The sweeping roller of a robot vacuum is driven at one end. This cap closes the other end and is its journal. Datum: the end face of the roller's core, z outward.
- The core is 20 mm across, with an 8 mm square hole. Its four slots for blades and bristles begin 6.6 mm from the axis.
- Blades and bristles are slid in lengthwise and must not creep out.
- A nylon bearing with a 5.2 mm bore stands from z 9 to z 12.
- The hood round the roller has R21 and ends at z 8; beyond it is a channel 12.6 mm wide.
- 1,200 rpm. A jam puts 3.8 N on this end.
- Hair and damp dust, with no grease.
- 60,000 a year.

Running dry on nylon at 1,200 rpm asks for a slippery, stiff plastic, so the cap and its journal are one moulding in acetal.

The journal is 5 mm across, with 0.2 mm of play, and lies 2.8 mm deep in the bearing. A jam makes 3.8/(5 x 2.8) = 0.27 N/mm² there. Up to z 8.6 the stub is thicker, 7.4 mm, which stiffens it across the gap to the bearing. This shoulder stops 0.4 mm before the bearing's face.

A flange 26 mm across and 2 mm thick covers the slots, so the feet of blades and bristles can't creep past it. Behind it a square plug, 8.06 mm wide and 8 long, is pressed into the core and can't turn.

The plug is hollow, 4.4 mm square, and a 2.2 mm hole goes on into the stub, so that no section is thick enough to sink much.

The part in CadQuery (millimetres):

```python
"""Idle cap."""

from math import radians, tan
import cadquery as cq

THIN = 2.0
RIB_DRAFT = 0.6
PRESS = 0.06
CORE_D = 20


def cone(d, z0, z1, draft):
    """A round boss, d across at z0, narrowing upwards by the draft."""
    height = z1 - z0
    less = height * tan(radians(draft))
    return cq.Workplane(obj=cq.Solid.makeCone(d / 2, d / 2 - less, height, cq.Vector(0, 0, z0)))


def roller_cap():
    """The flange, and the plug that goes into the core."""
    flange = cq.Workplane("XY").circle((CORE_D + 6) / 2).extrude(THIN)
    plug = cq.Workplane("XY").rect(8 + PRESS, 8 + PRESS).extrude(-8)
    pocket = cq.Workplane("XY", origin=(0, 0, -8)).rect(4.4, 4.4).extrude(8, taper=RIB_DRAFT)
    return flange.union(plug).cut(pocket)


result = (
    roller_cap()
    .union(cq.Workplane("XY", origin=(0, 0, THIN)).circle(5 / 2).extrude(9.8))
    .union(cone(7.4, THIN, THIN + 6.6, RIB_DRAFT))
    .cut(cone(2.2, 0, 9.8, 0.5))
)
```
